Two 10.5 kg batteries stand side by side in a robot, 260 mm across in all, under one metal hold-down 44 mm wide. The hold-down's underside is 13 mm above their tops, but battery height varies by 2 mm either way. We need the piece between them that keeps both batteries pressed down over kerbs without overloading their lids. Measured along the batteries from their middle, the hold-down is centred at 36 mm; the carrying straps reach out to 10 mm and the terminals begin at 64. It should come away with the hold-down when a battery is changed. Thirty a year.

The gap can be anything from 11 to 15 mm, so the piece has to be springy over that whole range. I use soft closed-cell EPDM foam 20 mm thick, of the grade that takes 14 to 35 kPa to squeeze by a quarter. It is squeezed by 7 mm at the nominal gap, by 5 on the lowest batteries and by 9 on the tallest, so it always presses and never goes solid.

On the lowest batteries that is 64 to 160 N on the 120 x 38 mm over each, somewhat less as the hold-down bows, on top of the battery's own weight of 103 N. A robot that drops off a kerb falls at about 1 g, which takes away the weight but not the foam's push. On the tallest the push is about 2.6 times as much, 420 N at most, which the lid hands down to the cell walls under it.

It is 240 mm long, 10 short of the batteries' outer edges at each end, and rests on both. Its 38 mm width keeps it 3 mm inside each edge of the hold-down, 7 mm from the carrying straps and 9 from the terminals. The shape is a plain rectangle with 3 mm corners, water-jet cut from sheet, so it needs no tool. Glued to the hold-down, it lifts out with it.

CAD program (CadQuery, mm):

```python
"""Battery pad, unsqueezed, from the middle of its underside, which lies 36 mm along from the batteries' middle; X runs across both batteries."""

import cadquery as cq

BATTERY = (130, 195, 160)
CUSHION_T = 20
STRAP_W = 44

result = (
    cq.Workplane("XY")
    .rect(2 * (BATTERY[0] - 10), STRAP_W - 6)
    .extrude(CUSHION_T)
    .edges("|Z")
    .fillet(3)
)
```
